- Job: left half of the case for a toy puppy's motor and gears; 100,000 a year. Positions (x, z) in mm, y from the middle plane.
- Right half: meets it at y 0; 2.2 screws arrive at (-7.5, 68), (34.6, 56.6), (34.6, 68.4), where 4.6 mm seats, 1.2 deep, take the tips of this half's bosses.
- Motor: 20 wide, 15 high, x 38 to 63, axis at z 62.5.
- Gear pins, 2 × 20, centred on y 0: (23.40, 62.50), (13.48, 62.50), (4.83, 67.35). Hubs end at y 8, 5 and 2; the first is pushed outward by its mesh. Gears are up to 15.7 across.
- Crank at (0, 57): 8 mm sleeve, 18.7 mm gear. A front leg 36 from the middle may load it with 50 N.
- Outside, 4.1 mm slots of moving levers are guided at (1.5, 68.9) and (3, 81.8); a 6.1 mm hip bore is centred at (52, 52.5), y 18 to 24.
- The body's sockets take 3.6 mm pins at both guides and at (43, 69.5).
- Levers move beyond y 11.4; batteries lie below z 52.5 from x 10.5, in a tray that reaches out to y 17.4.

Gear centres, crank bearing and lever guides must agree with each other, so one moulding carries them all. ABS keeps its size well and takes tapping screws; the gears run on steel pins, so the case needn't be a bearing material there.

The case follows the gears with a 1.1 mm wall and ends at y 11.3, just inside the levers. Each pin sits in a blind boss. Two bosses leave 0.2 mm beside the hubs. The one at (23.40, 62.50) leaves only 0.03, because its gear is always pushed that way and any gap there opens the mesh.

The crank runs in an 8.12 mm bore, 3.7 mm long. With 50 N on one leg the near bearing takes 50 × 45.5/18.9 = 120 N, or 4 MPa.

Ribs cradle the motor, and a bulkhead stands in front of it. Outside, 3.6 mm pins guide the slots and then enter the body's sockets, so both ends are held. A 5.7 mm pilot keeps the rear hip in line during assembly.

CAD program (CadQuery, mm):

```python
"""Left gearbox. It lies at negative y here; the brief counts y outward from the middle plane."""

import math
import cadquery as cq

DRAFT, PIN_DRAFT, LEAD_IN = 1, 0.7, 0.3
PILOT_D = 1.8
BOSS_D, WELL_TUBE_D, SPIGOT = 4.4, 6.4, 1.2
RIB = 1.1
CRANK_Z = 57
REAR_HIP = (52, 52.5)
LEAN = 7  # of the front legs' guide, the neck slider and the head
LEVER = 12
MODULE = 0.5
SHIFT = 0.3
MESH_SET = 0.08  # the pins stand this much closer than the pitch circles: under load the gears take up their play and part by as much
PINION_TEETH = 10
WHEEL_GEAR_TEETH = 30
OUTPUT_TEETH = 36
GEAR_WIDTH = 2.2
GEAR_HUB = 3.8
GEAR_PLAY = 0.2
GEAR_PIN_D = 2
GEAR_PIN_LENGTH = 20
CROWN_LEVELS = (-1.6, 2.2, 3.25, 4.45, 8)
CROWN_THRUST = 0.03  # the mesh presses the crown's hub on its boss, so its end play lies on the other side
SECOND_LEVEL = -1
THIRD_LEVEL = -4
OUTPUT_LEVEL = -7
THIRD_ANGLE, MOTOR_Z = 65, 62.5
MOTOR_D = 20
MOTOR_FLATS = 15
MOTOR_LENGTH = 25
MOTOR_NOSE = (6, 1.6)
MOTOR_TAIL = (10, 2)
MOTOR_SETBACK = 14.6
SLEEVE_D = 8
SLEEVE_PLAY = 0.12
GEARBOX_HALF, GEARBOX_WALL, GEAR_ROOM = 11.3, 1.1, 0.45
GEARBOX_SCREWS = [(-7.5, 68), (34.6, 56.6), (34.6, 68.4)]
GEARBOX_STUB = (43, 69.5)
GUIDE_D = 3.6
UPPER_GUIDE = 25
LINK_REST = 41
SLIDER_Y = (11.6, 13.2)
LINK_Y = (16, 17.6)
PILOT_PIN_D, PILOT_PIN = 5.7, (18.9, 22.5)  # it holds a rear coupler in line until the torso's bore takes it
LINK_RIB = (1.4, 2)


def sin(degrees):
    return math.sin(math.radians(degrees))


def cos(degrees):
    return math.cos(math.radians(degrees))


def tan(degrees):
    return math.tan(math.radians(degrees))


def grown(outline, by):
    """A closed outline, moved outward."""
    turn = math.copysign(1, sum(a[0] * b[1] - a[1] * b[0] for a, b in zip(outline, [*outline[1:], outline[0]])))
    out = []
    for a, b, c in zip([outline[-1], *outline], outline, [*outline[1:], outline[0]]):
        p, q = (cq.Vector(n[1] - m[1], m[0] - n[0], 0).normalized() * turn for m, n in ((a, b), (b, c)))
        step = (p + q) * (by / (1 + p.dot(q)))
        out.append((b[0] + step.x, b[1] + step.y))
    return out


def turned(at, profile):
    """A solid of revolution that runs across the dog at this x and z, from its outline in r and the distance outward."""
    outline = [(0, profile[0][1]), *profile, (0, profile[-1][1])]
    return (
        cq.Workplane("XY", origin=(at[0], 0, at[1]))
        .polyline([(r, -y) for r, y in outline])
        .close()
        .revolve(360, (0, 0, 0), (0, 1, 0))
    )


def rod(at, root, tip, d, draft=DRAFT):
    """A round post or core pin, d across at its tip and wider toward its root."""
    return turned(at, [(d / 2 + abs(tip - root) * tan(draft), root), (d / 2, tip)])


def peg(at, root, tip, d, draft=DRAFT):
    """A rod with a lead-in at its tip."""
    way = math.copysign(1, tip - root)
    return turned(at, [(d / 2 + abs(tip - root) * tan(draft), root), (d / 2, tip - way * LEAD_IN), (d / 2 - LEAD_IN, tip)])


def hole(at, mouth, floor, d, draft=DRAFT, lead_in=LEAD_IN):
    """A cored hole, d across at its floor, with a lead-in at its mouth."""
    way = math.copysign(1, floor - mouth)
    r = d / 2 + abs(floor - mouth) * tan(draft)
    return turned(at, [(r + lead_in + 0.1, mouth - way * 0.1), (r, mouth + way * lead_in), (d / 2, floor)])


def slab(plane, outline, root, tip, draft=DRAFT):
    """A rib or pocket square to the plane, with this outline at its tip and wider toward its root."""
    return (
        cq.Workplane(plane)
        .workplane(offset=root)
        .polyline(grown(outline, abs(tip - root) * tan(draft)))
        .close()
        .workplane(offset=tip - root)
        .polyline(outline)
        .close()
        .loft(ruled=True)
    )


def oblong(u0, u1, v0, v1):
    return [(u0, v0), (u1, v0), (u1, v1), (u0, v1)]


def across(outline, root, tip, draft=DRAFT):
    """A rib or pocket drawn in x and z that runs across the dog, from root to tip."""
    return slab("XZ", outline, root, tip, draft)


def boss(seam, reach):
    """A screw boss that stands on a wall up to reach away; its tip passes the seam and locates the other half."""
    return peg(seam, reach, -SPIGOT, BOSS_D, PIN_DRAFT)


def pilot(seam, floor):
    return hole(seam, -SPIGOT, floor, PILOT_D - 2 * (floor + SPIGOT) * tan(PIN_DRAFT), PIN_DRAFT, 0.2)


GUIDE_PIN, UPPER_PIN = ((reach * sin(LEAN), CRANK_Z + reach * cos(LEAN)) for reach in (LEVER, UPPER_GUIDE))


def centres(*teeth):
    return MODULE * sum(teeth) / 2 - MESH_SET


OUTPUT_AT = (0, CRANK_Z)
THIRD_AT = (centres(OUTPUT_TEETH, PINION_TEETH) * cos(THIRD_ANGLE), CRANK_Z + centres(OUTPUT_TEETH, PINION_TEETH) * sin(THIRD_ANGLE))
SECOND_AT = (THIRD_AT[0] + math.sqrt(centres(WHEEL_GEAR_TEETH, PINION_TEETH) ** 2 - (THIRD_AT[1] - MOTOR_Z) ** 2), MOTOR_Z)
CROWN_AT = (SECOND_AT[0] + centres(WHEEL_GEAR_TEETH, PINION_TEETH), MOTOR_Z)
MOTOR_X = CROWN_AT[0] + MOTOR_SETBACK
GEAR_ENDS = {CROWN_AT: CROWN_LEVELS[-1],
             **{at: level + GEAR_WIDTH + GEAR_HUB for at, level in ((SECOND_AT, SECOND_LEVEL), (THIRD_AT, THIRD_LEVEL))}}
OUTPUT_ROOM, WHEEL_ROOM = (MODULE * (teeth / 2 + 1 - SHIFT) + GEAR_ROOM for teeth in (OUTPUT_TEETH, WHEEL_GEAR_TEETH))


def gearbox_form(wall, root=0.0):
    """The case round the gears and the motor; wall is how far it stands off them."""
    tip = GEARBOX_HALF - GEARBOX_WALL + wall
    return (
        rod(OUTPUT_AT, root, tip, 2 * (OUTPUT_ROOM + wall))
        .union(rod(THIRD_AT, root, tip, 2 * (WHEEL_ROOM + wall)))
        .union(across(oblong(THIRD_AT[0], MOTOR_X + MOTOR_LENGTH + wall, MOTOR_Z - WHEEL_ROOM - wall, MOTOR_Z + WHEEL_ROOM + wall), root, tip))
    )


def motor_can(play=0.0):
    front = cq.Workplane("YZ", origin=(MOTOR_X, 0, MOTOR_Z))
    flats = front.rect(2 * MOTOR_D, MOTOR_FLATS + 2 * play).extrude(MOTOR_LENGTH)
    return (
        cq.Workplane("YZ", origin=(MOTOR_X, 0, MOTOR_Z))
        .circle(MOTOR_D / 2 + play)
        .extrude(MOTOR_LENGTH)
        .intersect(flats)
    )


def gearbox_notches():
    """The openings for the motor's nose, and for its tail and terminals."""
    end = MOTOR_X + MOTOR_LENGTH
    return [cq.Workplane("YZ", origin=(MOTOR_X - 2, 0, MOTOR_Z)).circle((MOTOR_NOSE[0] + 0.1) / 2).extrude(3),
            across(oblong(end - 1, end + 3, MOTOR_Z - MOTOR_TAIL[0] / 2 - 0.1, MOTOR_Z + MOTOR_TAIL[0] / 2 + 0.1), -1, 8.3)]


def under_pilot():
    """The room under the stem of a rear coupler's pilot, where the battery tray lies."""
    bottom, end = MOTOR_Z - WHEEL_ROOM - GEARBOX_WALL - 0.2, PILOT_PIN[0]
    outline = [(1, 45), (-end, 45), (-end, bottom - end * tan(PIN_DRAFT)), (1, bottom + tan(PIN_DRAFT))]
    return slab("YZ", outline, REAR_HIP[0] - PILOT_PIN_D / 2 - 0.5, REAR_HIP[0] + PILOT_PIN_D / 2 + 0.5, 0)


floor = GEARBOX_HALF - GEARBOX_WALL
lug = GEARBOX_SCREWS[0]
web = [(lug[0], lug[1] + 2.6), (THIRD_AT[0] - 4, THIRD_AT[1] + 6), OUTPUT_AT, (lug[0] - 1.5, lug[1] - 6)]
rear_pilot = (
    peg(REAR_HIP, 0, PILOT_PIN[1], PILOT_PIN_D, PIN_DRAFT)
    .cut(under_pilot())
    .cut(rod(REAR_HIP, PILOT_PIN[1] + 0.1, PILOT_PIN[0] + RIB, 3))
)
case = (
    gearbox_form(GEARBOX_WALL)
    .union(rod(lug, 0, GEARBOX_HALF, WELL_TUBE_D + 0.2))
    .union(across(web, 0, GEARBOX_HALF))
    .union(rear_pilot)
)

# a pillar for the slider's upper guide
case = (
    case.union(rod(UPPER_PIN, 0, GEARBOX_HALF, GUIDE_D + 2))
    .union(across(oblong(UPPER_PIN[0] - 1.5, UPPER_PIN[0] + 1.5, THIRD_AT[1], UPPER_PIN[1]), 0, GEARBOX_HALF))
    .union(peg(UPPER_PIN, GEARBOX_HALF - 0.3, SLIDER_Y[1] + 2, GUIDE_D))
    .cut(rod(UPPER_PIN, -0.1, floor, GUIDE_D - 0.3))
)
case = case.cut(gearbox_form(0, -0.1))

# bulkhead and cradles of the motor
for x in (MOTOR_X - RIB - 0.2, MOTOR_X + 5, MOTOR_X + MOTOR_LENGTH - 6):
    case = case.union(across(oblong(x, x + RIB, MOTOR_Z - WHEEL_ROOM - 0.5, MOTOR_Z + WHEEL_ROOM + 0.5), floor + 0.3, 0))
for opening in (motor_can(0.05), *gearbox_notches()):
    case = case.cut(opening)

# bosses of the gear pins, and the crank's bearing
for at, end in GEAR_ENDS.items():
    tip = end + (CROWN_THRUST if at == CROWN_AT else GEAR_PLAY)
    case = case.union(rod(at, floor + 0.3, tip, 2 * GEAR_PIN_D + 0.4))
    case = case.cut(hole(at, tip, GEAR_PIN_LENGTH / 2 + 0.1, GEAR_PIN_D - 0.02, PIN_DRAFT))
case = case.union(rod(OUTPUT_AT, floor + 0.3, 0.6 - OUTPUT_LEVEL, SLEEVE_D + 2.5))
case = case.cut(hole(OUTPUT_AT, GEARBOX_HALF, 0.5 - OUTPUT_LEVEL, SLEEVE_D + SLEEVE_PLAY, 0))

# the front coupler's guide pin and the rear stub, which both end in the torso
for at, tip in ((GUIDE_PIN, LINK_Y[0] + 2.6), (GEARBOX_STUB, GEARBOX_HALF + 3)):
    case = case.union(peg(at, GEARBOX_HALF - 0.3, tip, GUIDE_D))

for seam in GEARBOX_SCREWS:
    case = case.union(boss(seam, floor + 0.3))
for (x, z), way in zip(GEARBOX_SCREWS[1:], (-1, 1)):
    corner = oblong(x - 1.5, MOTOR_X - RIB, MOTOR_Z + way * (WHEEL_ROOM + 0.4), z - way * 1.5)
    case = case.union(across(corner, floor + 0.3, 0))
for seam in GEARBOX_SCREWS:
    case = case.cut(pilot(seam, floor))

# a rib that the side link lies on while the torso is open, as it does on the comb on the right
case = case.union(
    across(oblong(LINK_REST - RIB / 2, LINK_REST + RIB / 2, MOTOR_Z - 3.5, MOTOR_Z + 3.5), GEARBOX_HALF - 0.3, LINK_Y[0] - LINK_RIB[1] - 0.4, 0)
)

result = cq.Workplane(obj=max(case.solids().vals(), key=lambda solid: solid.Volume()))
```
